- Turns a robot wrist's twist drive through 90 degrees. Datum: the point where the two shafts' axes cross.
- Its mate has 16 straight teeth, module 2.5, 7 mm face; ratio 1 to 1.
- It sits on a 12 mm shaft that ends 18 mm from the datum and may be cross-drilled. A bearing's inner ring stands behind it at 35 mm.
- A separate hollow shaft turns round it, with a 32 mm bore that opens 23.3 mm from the datum. Round that mouth its own bevel teeth reach forward to 19.8 mm; their inner ends slope at 45 degrees, from 38 mm across at the mouth to 45 mm at the front.
- Torque 1.9 N m lasting, 4.9 at peak; up to 4,700 rpm, in grease.
- Gear teeth cannot be ground in our works.
- 800 a year.

The mate fixes the teeth: 16, module 2.5, on a 45 degree cone. Their tips reach 43.5 mm across, too large for the 32 mm bore, so the toothed rim sits in front of it with 0.5 mm to spare. The rim's back slopes at 45 degrees too, and clears the hollow shaft's teeth by 1.6 mm. Only an 18 mm hub goes inside, back to the bearing ring at 35 mm.

There is no room for a nut or a useful key. A 4 mm spring pin through hub and shaft, 29.5 mm from the datum, carries 4.9 N m / 12 mm = 410 N on each side.

At 4,700 rpm the teeth run at nearly 10 m/s, so the flanks must be hard. I turn the blank from 16MnCr5, mill the teeth gap by gap and case-harden it. The seats are then ground. The flanks are lapped with the mate, which takes out the distortion of hardening without a gear grinder, and the pair stays together.

The part in CadQuery (millimetres):

```python
"""Twist mitre pinion."""

import math
import cadquery as cq

LEAD_IN = 0.5
BACKLASH = 0.15

MITRE_MODULE, TWIST_MITRE = 2.5, (16, 7)  # teeth, face width
TWIST_PIN = 29.5


def polar(radius, angle):
    return (radius * math.cos(math.radians(angle)), radius * math.sin(math.radians(angle)))


def mitre_rim(teeth, face):
    """Corners (r, z) of a mitre gear's toothed rim, whose cone has its apex at the origin: heel root, heel tip, toe tip, toe root."""
    r, m = MITRE_MODULE * teeth / 2, MITRE_MODULE / math.sqrt(2)
    toe = 1 - face / (r * math.sqrt(2))
    tip, root = (r + m, m - r), (r - 1.6 * m, -r - 1.6 * m)
    return [root, tip, (tip[0] * toe, tip[1] * toe), (root[0] * toe, root[1] * toe)]


TWIST_RIM = mitre_rim(*TWIST_MITRE)
TWIST_PINION = [(6, -35 + LEAD_IN), (6 + LEAD_IN, -35), (9 - LEAD_IN, -35), (9, -35 + LEAD_IN), (9, TWIST_RIM[0][1]), *TWIST_RIM,
                (6 + LEAD_IN, TWIST_RIM[3][1]), (6, TWIST_RIM[3][1] - LEAD_IN)]


def gap_flank(module, teeth, radius):
    """The point at that radius on the involute flank of a tooth gap that is centred on +x; 20 degrees."""
    involute = lambda angle: math.tan(angle) - angle
    base = module * teeth / 2 * math.cos(math.radians(20))
    return polar(radius, math.degrees(math.pi / (2 * teeth) + BACKLASH / (module * teeth) - involute(math.radians(20)) + involute(math.acos(min(base / radius, 1)))))


def gap_wire(teeth, k):
    """A mitre gear's tooth gap on the tangent plane of its back cone, scaled by k toward the apex."""
    r, virtual = MITRE_MODULE * teeth / 2, teeth * math.sqrt(2)
    back = r * math.sqrt(2)
    root, tip = back - 1.25 * MITRE_MODULE, back + MITRE_MODULE + 0.3
    start = max(root + 0.5, back * math.cos(math.radians(20)) + 0.1)
    flank = [gap_flank(MITRE_MODULE, virtual, x) for x in (start, back, tip)]
    (x0, y0), (x1, y1), (x2, y2) = [(x * k, y * k) for x, y in flank]
    beyond = (flank[2][0] + 1) * k
    return (
        cq.Workplane(cq.Plane(origin=(0, 0, -2 * r * k), xDir=(1, 0, 1), normal=(-1, 0, 1)))
        .moveTo(root * k, -y0)
        .lineTo(root * k, y0)
        .lineTo(x0, y0)
        .threePointArc((x1, y1), (x2, y2))
        .lineTo(beyond, y2)
        .lineTo(beyond, -y2)
        .lineTo(x2, -y2)
        .threePointArc((x1, -y1), (x0, -y0))
        .close()
        .val()
    )


def mitre_teeth(gear, teeth, face):
    """Cuts straight bevel teeth toward the apex at the origin, a gap centred on +x."""
    toe = 1 - (face + 0.3) / (MITRE_MODULE * teeth / math.sqrt(2))
    cutter = cq.Workplane(obj=cq.Solid.makeLoft([gap_wire(teeth, k) for k in (1.01, toe)], True))
    for i in range(teeth):
        gear = gear.cut(cutter.rotate((0, 0, 0), (0, 0, 1), i * 360 / teeth))
    return gear


blank = cq.Workplane("XZ").polyline(TWIST_PINION).close().revolve(360, (0, 0, 0), (0, 1, 0))
cross_pin = cq.Workplane("YZ", origin=(0, 0, -TWIST_PIN)).circle(4 / 2).extrude(10, both=True)

result = mitre_teeth(blank, *TWIST_MITRE).cut(cross_pin)
```
